Design the front shell of a small battery-powered console, 300 a year, on a low tooling budget.

Datum: the middle of the seam with the back shell; heights rise toward the user. The back's rim stops 0.4 mm below the seam plane. The back's outline is a panel 135 mm wide from 76 mm below to 96 mm above the datum, joined by a 141 mm wide block from 96 to 38 mm below.

- Circuit board: 1.6 mm thick, lying on the seam plane. Four 2.9 mm tapping screws come through it from behind, 48.5 mm either side, at 37 mm below and 79 mm above.
- Display: 66 × 124 × 4 mm, centred 22 mm above.
- Keys: 20 mm wide, in columns 48.5 mm either side, centred 21 mm above. Left: four, 18 mm high, at 26 mm pitch. Right: five, 14 mm high, at 21 mm pitch. Their rubber pads need 8.9 mm above the board.
- Leads plug in near the board's lower edge and loop up to 16 mm.

Sweaty fingers, wet wiping.

The parts inside need two heights. Over keys and display the shell is 13 mm high: 1.6 mm of board, 8.9 mm of key pad and a 2.5 mm wall. That would crush the leads at the bottom, so the lower block rises to 27 mm and leaves 24.5 mm inside.

ABS moulds easily and stands wiping. The wall is 2.5 mm, less 0.6 mm in the shallow recesses for display and badge, and the sides have 2° of draft. Every opening faces the user, so the mould's two halves close against each other to form it. No slides are needed, which keeps the tool simple enough for 300 a year.

The display shows through a 58 × 116 mm window, and the 4 mm of wall left round it is the face to which the glass is bonded. Key openings are 0.8 mm larger than the keys, so that these move freely.

Four slim bosses reach down to the board, with 2.3 mm holes for the tapping screws. One set of screws so clamps back, board and front together. The screws alone would leave a 0.4 mm gap all round between the two rims, and wet wiping could push water through it to the board. So a 1 mm bead of neutral-cure silicone, which gives off no acid to corrode the board, is laid unbroken round the front's rim. The back is screwed on while the bead is still wet, and squeezes it to about 2 mm of the 2.5 mm width. The bead sticks to both rims, so a repair inside means cutting it and laying a new one.

The part in FreeCAD (millimetres):

```python
"""Console front."""

import math

import FreeCAD as App
import Part
from FreeCAD import Vector

CONSOLE_W = 135
CONSOLE_H = 192
FACE = 13
LEDGE_W, LEDGE_H, LEDGE_Z = 141, 58, 27
SHELL = 2.5
DRAFT = 2
PANEL_Y, KEYS_X, KEY_CAP_W, KEYS = 21, 48.5, 20, {-1: (4, 26, 18), 1: (5, 21, 14)}  # count, pitch, height
BOARD_T = 1.6
BOSSES = [(x, PANEL_Y + y) for x in (-KEYS_X, KEYS_X) for y in (-58, 58)]
DISPLAY, DISPLAY_Y, BADGE_Y = (66, 124, 4), 22, -72


def drafted_block(w, h, r, z):
    """Round-cornered block, centred on the origin and narrowing upwards."""
    d = z * math.tan(math.radians(DRAFT))
    x, y = w / 2, h / 2
    cx, cy = x - r, y - r

    across = Part.makePolygon([
        Vector(-x, -cy, 0),
        Vector(x, -cy, 0),
        Vector(x - d, -cy, z),
        Vector(-x + d, -cy, z),
        Vector(-x, -cy, 0),
    ])
    along = Part.makePolygon([
        Vector(-cx, -y, 0),
        Vector(-cx, y, 0),
        Vector(-cx, y - d, z),
        Vector(-cx, -y + d, z),
        Vector(-cx, -y, 0),
    ])
    parts = [
        Part.Face(across).extrude(Vector(0, 2 * cy, 0)),
        Part.Face(along).extrude(Vector(2 * cx, 0, 0)),
    ]
    for angle, px, py in ((0, cx, cy), (90, -cx, cy), (180, -cx, -cy), (270, cx, -cy)):
        corner = Part.makeCone(r, r - d, z, Vector(0, 0, 0), Vector(0, 0, 1), 90)
        corner.rotate(Vector(0, 0, 0), Vector(0, 0, 1), angle)
        corner.translate(Vector(px, py, 0))
        parts.append(corner)
    return parts[0].multiFuse(parts[1:]).removeSplitter().Solids[0]


def console_body(face, ledge, inset=0):
    """Panel and ledge, rising from the seam with draft."""
    blocks = []
    for w, h, y, r, z in (
        (CONSOLE_W, CONSOLE_H - 20, 10, 14, face),
        (LEDGE_W, LEDGE_H, (LEDGE_H - CONSOLE_H) / 2, 6, ledge),
    ):
        top = z - inset
        block = drafted_block(w - 2 * inset, h - 2 * inset, r - inset, top)
        rim = [e for e in block.Edges if all(abs(v.Z - top) < 1e-4 for v in e.Vertexes)]
        block = block.makeFillet(4 - inset, rim)
        block.translate(Vector(0, y, 0))
        blocks.append(block)
    return blocks[0].fuse(blocks[1]).removeSplitter()


def key_places(side):
    count, pitch, _ = KEYS[side]
    return [(side * KEYS_X, PANEL_Y + (k - (count - 1) / 2) * pitch) for k in range(count)]


def pocket(places, z, w, h, r, depth):
    """Round-cornered cutters, reaching down from z."""
    cutters = []
    for x, y in places:
        box = Part.makeBox(w, h, depth, Vector(x - w / 2, y - h / 2, z - depth))
        uprights = [e for e in box.Edges if abs(e.Vertexes[0].Z - e.Vertexes[1].Z) > depth / 2]
        cutters.append(box.makeFillet(r, uprights))
    return cutters


# The rim at z = 0 stays flat for the bead of silicone that seals the seam.
result = console_body(FACE, LEDGE_Z).cut(console_body(FACE, LEDGE_Z, SHELL))

result = result.multiFuse(
    [Part.makeCone(3, 3.2, FACE - 1 - BOARD_T, Vector(x, y, BOARD_T)) for x, y in BOSSES]
)
result = result.cut(
    [Part.makeCylinder(2.3 / 2, FACE - SHELL - BOARD_T, Vector(x, y, BOARD_T)) for x, y in BOSSES]
)

result = result.cut(pocket([(0, DISPLAY_Y + 1)], FACE, DISPLAY[0], DISPLAY[1] - 2, 7, 0.6))
result = result.cut(pocket([(0, DISPLAY_Y)], FACE, DISPLAY[0] - 8, DISPLAY[1] - 8, 4, SHELL))
for side in KEYS:
    result = result.cut(
        pocket(key_places(side), FACE, KEY_CAP_W + 0.8, KEYS[side][2] + 0.8, 2.4, SHELL)
    )
result = result.cut(pocket([(0, BADGE_Y)], LEDGE_Z, 62, 13, 2, 0.6))  # badge recess
result = result.removeSplitter()

Part.show(result)
```
